A ball screw runs in two angular contact bearings, and this part keeps their outer rings tight in an aluminium case. When the actuator pulls, it takes the full 3,000 N.

Use the case's front face as zero. The first outer ring, 35 outside and 29 bore, lies 2 mm below it. Each ring may be 0.25 mm narrow, and the pair must still be clamped. The case has four M4 threads on a 44 mm circle, and two 3 mm air holes on a 49 mm circle, 20° past two of them, that must stay open.

Through the middle turns the 20 mm screw, with a 21 mm spacer that reaches 2 mm ahead of zero. A rubber stop ring, bore 55.5 and 5 thick, is bonded to the case and needs centring. Screw heads on the piston are 7 mm ahead of zero when it meets the rubber, and come nearer as the rubber gives, so stay well below that. 800 a year.

Clamping must not depend on ring width, so only a nose touches the bearing. It is 3 mm long and the ring lies 2 mm deep, which holds the flange 1 mm off the case. With both rings at their narrowest, 0.5 mm of that gap remains.

The nose is 34.7 outside and 30 inside, so it meets the outer ring only. The flange bridges from the screws to the nose with nothing behind it. It is therefore C45 steel, 4 mm thick, turned from bar and blackened.

The flange is 55 mm across and centres the rubber ring. Its front face ends 5 mm ahead of the case, level with the rubber and 2 mm short of the piston's screw heads when the piston meets the rubber. A steady 3,000 N on the 800 mm² that it meets is 3.7 N/mm²; rubber of 90 Shore A, at about 20 N/mm², gives some 0.9 mm, which leaves 1.1 mm. Countersunk M4 screws keep that face clear; each takes 750 N of the pull. The 22 mm bore leaves 0.5 mm round the turning spacer. Two 3 mm holes continue the air passages.

The part in OpenSCAD (millimetres):

```openscad
/*
Bearing retainer. Clamps the outer rings and centres the buffer, which is the rubber stop ring.
Z = 0 is the flange's front face, 5 mm ahead of the case's front face; Z runs toward the bearings.
*/

$fn = 180;

LEAD_IN = 0.5;  // chamfer at pilots and seats
BUFFER_BOSS_D = 55;
AIR_D = 3;
BEARING_D = 35;
BEARING_SUNK = 2;
RETAINER_L = 4;
RETAINER_BORE = 22;
RETAINER_RECESS = 30;
RETAINER_PCD = 44;
RETAINER_PLAY = 0.3;
RETAINER_GAP = 1;  // the flange stays off the case, so that the nose clamps the outer rings at any tolerance
RETAINER_NOSE = BEARING_SUNK + RETAINER_GAP;
VENT_PCD = 49;
VENT_ANGLES = [110, 290];
CLEAR = 4.5;  // M4
COUNTERSINK_D = 9;  // ISO 10642 M4
eps = 0.01;

// A turned shape, from [diameter, z] points.
module turned(points) {
    rotate_extrude()
        polygon([for (p = points) [p[0] / 2, p[1]]]);
}

module polar(pcd, angles) {
    for (a = angles)
        rotate([0, 0, a])
            translate([pcd / 2, 0, 0])
                children();
}

module body() {
    nose_d = BEARING_D - RETAINER_PLAY;
    end = RETAINER_L + RETAINER_NOSE;
    turned([
        [RETAINER_BORE, 0],
        [BUFFER_BOSS_D - 2 * LEAD_IN, 0],
        [BUFFER_BOSS_D, LEAD_IN],
        [BUFFER_BOSS_D, RETAINER_L],
        [nose_d, RETAINER_L],
        [nose_d, end - LEAD_IN],
        [nose_d - 2 * LEAD_IN, end],
        [RETAINER_RECESS, end],
        [RETAINER_RECESS, RETAINER_L],
        [RETAINER_BORE, RETAINER_L]
    ]);
}

// Screw hole with a 90 degree countersink in the front face.
module countersunk_hole() {
    sink = (COUNTERSINK_D - CLEAR) / 2;
    turned([
        [0, -eps],
        [COUNTERSINK_D + 2 * eps, -eps],
        [CLEAR, sink],
        [CLEAR, RETAINER_L + eps],
        [0, RETAINER_L + eps]
    ]);
}

difference() {
    body();
    polar(RETAINER_PCD, [0, 90, 180, 270])
        countersunk_hole();
    polar(VENT_PCD, VENT_ANGLES)
        translate([0, 0, -eps])
            cylinder(d = AIR_D, h = RETAINER_L + 2 * eps);
}
```
